Design the link between a gearmotor's plastic shaft and a 60 mm robot wheel. Measure along the axle from the shaft's end face, outward positive.

The shaft is 5.4 across with two flats 3.7 apart, 8.2 long. The gearbox face is at -9.1 and must not be touched. The hub has a hexagonal socket that starts at -1.8, 7.8 across flats, and closes in by 0.6° a side until +8.7. Beyond it the space is open up to the back of the hub's floor at +11.7. An M2.5 screw comes in along the axis, presses that floor against your part and your part against the shaft's end, and threads into the shaft.

It transmits 0.08 N m when the motor stalls, in both directions, and carries 4.8 N of wheel load at +8.7, with 2.7 N sideways at the rim. It must slide on and off by hand. 16,000 a year.

Sixteen thousand small pieces with a flatted socket call for moulding. I take acetal: tough, and it slides off a plastic shaft after a year.

The outer end is a hexagon 7.6 across flats, tapered 0.6° like its socket, so the play stays 0.1 a side along the whole length. It ends exactly at +11.7 and takes the screw's clamping there. The round collar behind it, 9.6 across, stops 0.3 short of the hub so that it can't steal that clamping, and ends 1.4 from the gearbox.

The shaft's socket is 7.7 deep and 3.82 between flats at its bottom, opening toward the mouth for the mould's pin. At stall each flat sees about 30 N. Spread over half its width, 15 mm², that would be 2 MPa, but the play and the socket's taper put it on the flat's edge near the socket's bottom. On a tenth of that area it's 20 MPa, still under a third of acetal's yield, about 65 MPa. The collar gives 1.9 mm of wall round most of the shaft. Where the socket runs on into the hexagon, 1.0 remains. The screw's bore is 2.8, widening to 3.2, and the tip has a 0.4 chamfer as lead-in.

The model, in FreeCAD:

```python
"""Coupling. Takes the TT shaft (5.4 with flats 3.7 apart) and drives the hub by a hexagon.
z points outward from the wheel's middle; the shaft's end face is at z = -8.7."""

import math

import FreeCAD as App
import Part
from FreeCAD import Vector

WHEEL_X = 66.6
OUTER_FLOOR = 5
INNER_FLOOR = 10.5
HUB_WALL = 2
COUPLING_D, COUPLING_AF, COUPLING_END, COUPLING_SHOULDER = 9.6, 7.6, -16.4, -INNER_FLOOR - 0.3
MOTOR_X = 39.4
SHAFT_D = 5.4
SHAFT_AF = 3.7
SHAFT_L = 37
SHAFT_END = MOTOR_X + SHAFT_L / 2 - WHEEL_X
COUPLING_TOP = OUTER_FLOOR - HUB_WALL
DRAFT = math.tan(math.radians(0.6))


def hexagon(apothem, z):
    """Hexagon with a corner on +x."""
    r = apothem / math.cos(math.pi / 6)
    points = [Vector(r * math.cos(i * math.pi / 3), r * math.sin(i * math.pi / 3), z) for i in range(6)]
    return Part.makePolygon(points + points[:1])


def shaft_profile(r, y, z):
    """Circle of radius r with flats at -y and +y."""
    x = math.sqrt(r**2 - y**2)
    a, b, c, d = Vector(x, -y, z), Vector(x, y, z), Vector(-x, y, z), Vector(-x, -y, z)
    return Part.Wire([
        Part.Arc(a, Vector(r, 0, z), b).toShape(),
        Part.LineSegment(b, c).toShape(),
        Part.Arc(c, Vector(-r, 0, z), d).toShape(),
        Part.LineSegment(d, a).toShape(),
    ])


base = Part.makeCone(COUPLING_D / 2 - 0.1, COUPLING_D / 2, COUPLING_SHOULDER - COUPLING_END,
                     Vector(0, 0, COUPLING_END))

inset = (COUPLING_TOP - COUPLING_SHOULDER) * DRAFT
drive = Part.makeLoft([
    hexagon(COUPLING_AF / 2, COUPLING_SHOULDER),
    hexagon(COUPLING_AF / 2 - inset, COUPLING_TOP),
], True, True)
drive = drive.makeChamfer(0.4, [e for e in drive.Edges if e.CenterOfMass.z > COUPLING_TOP - 0.01])
coupling = base.fuse(drive).removeSplitter()

# the shaft's pocket widens towards its mouth
flare = (SHAFT_END - COUPLING_END) * DRAFT
pocket = Part.makeLoft([
    shaft_profile(SHAFT_D / 2 + 0.06 + flare, SHAFT_AF / 2 + 0.06 + flare, COUPLING_END),
    shaft_profile(SHAFT_D / 2 + 0.06, SHAFT_AF / 2 + 0.06, SHAFT_END),
], True, True)
coupling = coupling.cut(pocket)

bore = Part.makeCone(1.4, 1.6, COUPLING_TOP - SHAFT_END, Vector(0, 0, SHAFT_END))
coupling = coupling.cut(bore).removeSplitter()

result = coupling
Part.show(result)
```
